One upper side edge of a sliding, light-tight hood is yours. The hood is 1,980 mm long, and distances run from its front end.

Three posts stand under the rail, with M8 threads in their ends: at 20, at 990, and at both 1,920 and 1,960 for the wide rear one. Two cross members, 80 mm wide, meet its inner side, with M8 threads at 20 and 60, and at 1,920 and 1,960. All are 40 mm deep.

Thin side panels come up from below and a roof panel from the inner side. Each needs 10 mm of grip in a gasket, so that no light passes. A stack light on top at 238, a door catch near 733 and a corner plate near 1,925 use M5 screws. People push the hood by its frame. Indoors; 100 a year.

The rail needs a groove for panels on two sides and fixing points on the others, all along its length. A stock 40 mm profile of 6063 with an 8 mm slot in each face has both, so the work is one saw cut to 1,980 mm and five cross holes.

Each hole is 9 mm, opened to 13.5 through the slot's lips, so an M8 head bears on the slot's floor and lies below the surface. Three screws go down into the posts at 20, 990 and 1,920. Two go sideways into the cross members at 60 and 1,960. Those places are staggered on purpose: at 20 or 1,920 a sideways screw would run into the upright one.

Light, catch and corner plate hold on nuts in the slots, so they need no holes and can be shifted. The rail's own ends carry nothing and stay untapped. It is drilled in a jig and painted.

The part in build123d (millimetres):

```python
"""Near top rail."""

import math
from functools import cache
from typing import NamedTuple
from build123d import *

PITCH = {2.5: 0.45, 3: 0.5, 4: 0.7, 5: 0.8, 6: 1, 8: 1.25, 10: 1.5, 12: 1, 20: 1.5, 22: 1, 25: 1.5, 28: 1, 32: 1.5, 50: 2}  # coarse, and fine from M12
TAP_DRILL = {2.5: 2.05, 3: 2.5, 4: 3.3, 5: 4.2, 6: 5, 8: 6.8, 10: 8.5, 12: 11, 22: 21}
CLEAR = {2.5: 2.9, 3: 3.4, 4: 4.5, 5: 5.5, 6: 6.6, 8: 9, 10: 11}
CAP_HEAD = {2.5: (4.5, 2), 3: (5.5, 2.5), 4: (7, 3), 5: (8.5, 4), 6: (10, 5), 8: (13, 6), 10: (16, 8)}  # ISO 4762: across, key
DRILL_POINT = 118
X, Y, Z = Vector(1, 0, 0), Vector(0, 1, 0), Vector(0, 0, 1)
CARRIAGE_AT = (69, 990)
PAD_SCREW = 20
HOOD_LEAD_D = 7
LOOP_X = 1490
LOOP_OFFSET = 12.5
HOOD_L = 1980
BAR = 40
SLOT_W = 8.2
SLOT_DEPTH = 12
LIP_T = 4
CORE_D = 6.8


class Bore(NamedTuple):
    """A drilled hole from the point at, along a direction. tap: the thread's length; end: "through", "point" or "flat"."""

    at: Vector
    along: Vector
    d: float
    depth: float
    tap: float = 0
    end: str = "through"
    ream: bool = False
    sink: float = 0


def tapped(places, along, d, depth, blind=False):
    return [Bore(Vector(p), along, d, depth + (3 * PITCH[d] if blind else 0), depth, "point" if blind else "through") for p in places]


def revolved(rows):
    """A solid of revolution about z, from rows of (radius, z)."""
    return Solid.revolve(Face(Wire.make_polygon([(r, 0, z) for r, z in rows])), 360, Axis.Z)


def drill(holes):
    """Cuts these holes into the piece that is being built."""
    cuts = []
    for h in holes:
        r = (TAP_DRILL[h.d] if h.tap and h.tap < h.depth else h.d) / 2
        rows = [(0, 0), (h.sink / 2, 0), (h.d / 2, (h.sink - h.d) / 2)] if h.sink else [(0, 0), (h.d / 2, 0)]
        rows += [(h.d / 2, h.tap), (r, h.tap)] * (r < h.d / 2) + [(r, h.depth)]
        rows += [(0, h.depth + (h.end == "point") * r / math.tan(math.radians(DRILL_POINT / 2)))]
        cuts.append(revolved(rows).moved(Plane(h.at, z_dir=h.along).location))
    add(cuts, mode=Mode.SUBTRACT)


def grid(xs, ys, z=0.0):
    return [Vector(x, y, z) for x in xs for y in ys]


def both(y):
    return -y, y


CORE = BAR / 2 - SLOT_DEPTH


def cores(wide):
    return [0] if wide == BAR else list(both(BAR / 2))


@cache
def slotted_section(wide):
    half = [(SLOT_W / 2, BAR / 2 + 1), (SLOT_W / 2, BAR / 2 - LIP_T), (10, BAR / 2 - LIP_T), (10, CORE + 3.4), (6.6, CORE)]
    slot = half + [(-x, y) for x, y in half[::-1]]
    with BuildSketch() as section:
        RectangleRounded(wide, BAR, 2.5)
        for x in cores(wide):
            for angle in (0, 90, 180, 270):
                with Locations(Pos(x, 0) * Rot(0, 0, angle)):
                    if wide == BAR or angle % 180 == 0 or (angle == 90) == (x < 0):
                        Polygon(*slot[::-1], align=None, mode=Mode.SUBTRACT)
            with Locations((x, 0)):
                Circle(CORE_D / 2, mode=Mode.SUBTRACT)
        with GridLocations(wide - 10, BAR - 10, 2, 2):
            RectangleRounded(7, 7, 1.5, mode=Mode.SUBTRACT)
        if wide > BAR:
            Polygon((7.5, 17), (-7.5, 17), (-7.5, 10), (-11, 6.5), (-11, -6.5), (-7.5, -10), (-7.5, -17), (7.5, -17), (7.5, -10), (11, -6.5), (11, 6.5), (7.5, 10), align=None, mode=Mode.SUBTRACT)
    return section.sketch.face()


class Member(NamedTuple):
    """ends: its cores are tapped M8; bolts: (z, the side of the head, thread) for each screw that crosses it; lead: the service loop's lead passes it."""

    length: float
    wide: float = BAR
    ends: bool = True
    bolts: tuple = ()
    lead: bool = False


def member_holes(member):
    holes = [h for z, way in ((0, Z), (member.length, -Z)) for h in tapped(grid(cores(member.wide), [0], z), way, 8, 24)] * member.ends
    for z, side, d in member.bolts:
        across = member.wide if side.X else BAR
        holes += [Bore(Z * z + side * across / 2, -side, CLEAR[d], across), Bore(Z * z + side * across / 2, -side, CAP_HEAD[d][0] + 0.5, LIP_T + 0.5)]
    return holes + [Bore(Vector(LOOP_OFFSET, -BAR / 2, LOOP_X), Y, HOOD_LEAD_D + 2, BAR)] * member.lead


def side_rail(side, top):
    """Its z runs from the hood's front end, its x from the hood's near side toward the far one, and its y looks up."""
    out, away = X * side, Y if top else -Y
    posts = [(z, away, 8) for z in (BAR / 2, HOOD_L / 2, HOOD_L - 1.5 * BAR)]
    carriages = [(at + z, out, 6) for at in CARRIAGE_AT for z in both(PAD_SCREW)]
    return Member(HOOD_L, ends=False, bolts=tuple(posts + [(HOOD_L - BAR / 2, out, 8)] + ([(1.5 * BAR, out, 8)] if top else carriages)), lead=side < 0 and not top)


SIDE_RAILS = {(side, top): side_rail(side, top) for side in (-1, 1) for top in (True, False)}
member = SIDE_RAILS[-1, True]

with BuildPart() as piece:
    extrude(slotted_section(member.wide), member.length, Z)
    drill(member_holes(member))

result = piece.part
```
